Two joints of a bench robot each need a soft stop that meets a cast pad when the arm creeps past its range from either side, pressing with up to 840 N. Each sits over the head of an M8 cap screw, 13 mm across and 8 high, in a pocket 16 mm wide across the travel and 2.3 to 3.5 mm deep, which at one joint also has round ends, 25 mm apart; from the pocket's floor there is 8.7 mm to the surface that passes beneath, and the pad covers the outer 3.7 to 4.9 mm of the head's height. They work indoors, must be replaceable without glue, and 4,000 are needed a year.

The screw head can carry 840 N; what is missing is something soft around it. A boot moulded in TPU slips over the head and can be pulled off again.

Its bore is 12.4 mm on a 13 mm head, so it grips by its own stretch. The outside is oblong, 24.2 × 15.2 mm at the seat before it is stretched, and the pocket keeps it from turning. The head pushes the 1.4 mm sides outward, and the fitted boot is about 15.7 mm across, which leaves some 0.15 mm of play on each side. Moulded at 24.8 × 15.8 mm, with play for the loose boot only, it would be about 16.3 mm across once fitted: 0.3 mm too wide for the pocket. If it jammed more than 0.7 mm short of the floor, it would rub on the surface beneath. The long way lies along the travel and puts about 6 mm of urethane before and behind the head. Across the travel, where nothing hits, 1.4 mm is enough.

It is 8 mm high, level with the head, and clears the surface beneath by 0.7 mm. One degree of draft outside, half a degree in the bore and a rounded outer edge let it leave the mould.

The part in build123d (millimetres):

```python
"""Buffer, drawn upside down: z = 0 lies on the pocket's floor, and z points to the surface that passes beneath."""

from functools import cache
from build123d import *

UP = (0, 0, 1)


def top(z):
    return Plane.XY.offset(z)


LEAD_IN = 0.5
BUFFER_WIDE = 16
BUFFER_LONG = 25
BUFFER_HIGH = 8
BUFFER_BORE = 12.4


def spin(points, mode=Mode.ADD, at=(0, 0)):
    """Revolves an outline of (radius, z) about an upright axis."""
    with BuildSketch(Plane.XZ.shift_origin((at[0], 0, 0)).offset(-at[1])) as outline:
        Polygon(*points, align=None)
    return revolve(outline.sketch, Axis((*at, 0), (0, 0, 1)), mode=mode)


def taper(plan, way, length, angle, mode=Mode.ADD):
    """Extrudes a sketch along way, narrowing by the draft angle."""
    root = Plane(plan.face().center(), z_dir=way)
    with BuildPart() as prism:
        extrude(plan, length, dir=way)
        draft([f for f in prism.faces() if abs(f.normal_at().dot(root.z_dir)) < 0.1], root, angle)
    return add(prism.part, mode=mode)


def level(part, z):
    """The edges that lie at height z."""
    return ShapeList(e for e in part.edges() if all(abs((e @ t).Z - z) < 1e-3 for t in (0, 0.4, 1)))


def buffer_plan(z, x=0.0, grow=0.0):
    with BuildSketch(top(z)) as plan:
        with Locations((x, 0)):
            SlotOverall(BUFFER_LONG + 2 * grow, BUFFER_WIDE + 2 * grow, rotation=90)
    return plan.sketch


@cache
def buffer_skin():
    with BuildPart() as boot:
        taper(buffer_plan(0, grow=-0.4), UP, BUFFER_HIGH, 1)  # on each side 0.1 of play in the pocket, and 0.3 for the stretch over the head
        fillet(level(boot, BUFFER_HIGH), 0.6)
    return boot.part


r = BUFFER_BORE / 2
with BuildPart() as boot:  # stretched by 0.6 over the knurled head of an M8 cap screw; a pocket in the arm keeps it from turning
    add(buffer_skin())
    spin([(0, 0), (r + LEAD_IN, 0), (r, LEAD_IN), (r - 0.07, BUFFER_HIGH), (0, BUFFER_HIGH)], Mode.SUBTRACT)

result = boot.part
```
